Every few years someone has to change the two cells that keep a robot's encoders counting. They sit on a 40 x 84 mm circuit board inside the base, and this piece should bring the board out through the rear panel and close the hole again.

From the hole's centre: the opening is 41.5 wide and 85.5 high, and the panel has M3 threads at ±24.5 by ±30. The board has holes at ±16 by ±38 and sits 5 mm in from the piece's outer face, on pressed-in M3 standoffs with 4.2 mm shanks. Other fittings on the panel leave room for ±29 mm across and ±46.5 mm up and down. Board and cells weigh well under 100 g. The cover is touched by hand and must keep dust out. 1,500 a year.

This can be a lid and a carrier at once: a flat plate with the board standing on its back. Undo four screws and the board comes out with it.

I make it 57 x 91 mm, nearly all the room there is. That laps the opening by 7.75 mm at the sides, where the screws go, and by 2.75 mm above and below, where it only has to keep dust out. The 3.4 mm screw holes keep about 2 mm from the opening's edge and 2.3 mm of metal outside them.

The load is negligible, so thickness follows from the standoffs, which need metal to grip when they are pressed in. Mild steel of 1.9 mm gives them that and stays flat between the screws. The plate is cut by laser, with 3 mm corners, then tumbled so its edges are safe to hold, and powder coated.

CAD program (CadQuery, mm):

```python
"""Battery plate."""

import cadquery as cq

CLEAR = {2: 2.4, 3: 3.4, 4: 4.5, 5: 5.5, 6: 6.6, 8: 9, 10: 11, 12: 13.5}


def grid(us, vs):
    return tuple((u, v) for u in us for v in vs)


BOARD_HOLES = grid((-16, 16), (-38, 38))
BATTERY_PLATE, BATTERY_SCREWS = (57, 91), grid((-24.5, 24.5), (-30, 30))
STAY = 1.9


def battery_plate():
    """Carries the battery board, and draws it out through the panel when the cells are changed."""
    return (
        cq.Workplane("XY")
        .box(*BATTERY_PLATE, STAY, centered=(True, True, False))
        .edges("|Z")
        .fillet(3)
        .cut(cq.Workplane("XY").pushPoints(BOARD_HOLES).circle(4.2 / 2).extrude(STAY))
        .cut(cq.Workplane("XY").pushPoints(BATTERY_SCREWS).circle(CLEAR[3] / 2).extrude(STAY))
    )


result = battery_plate()
```
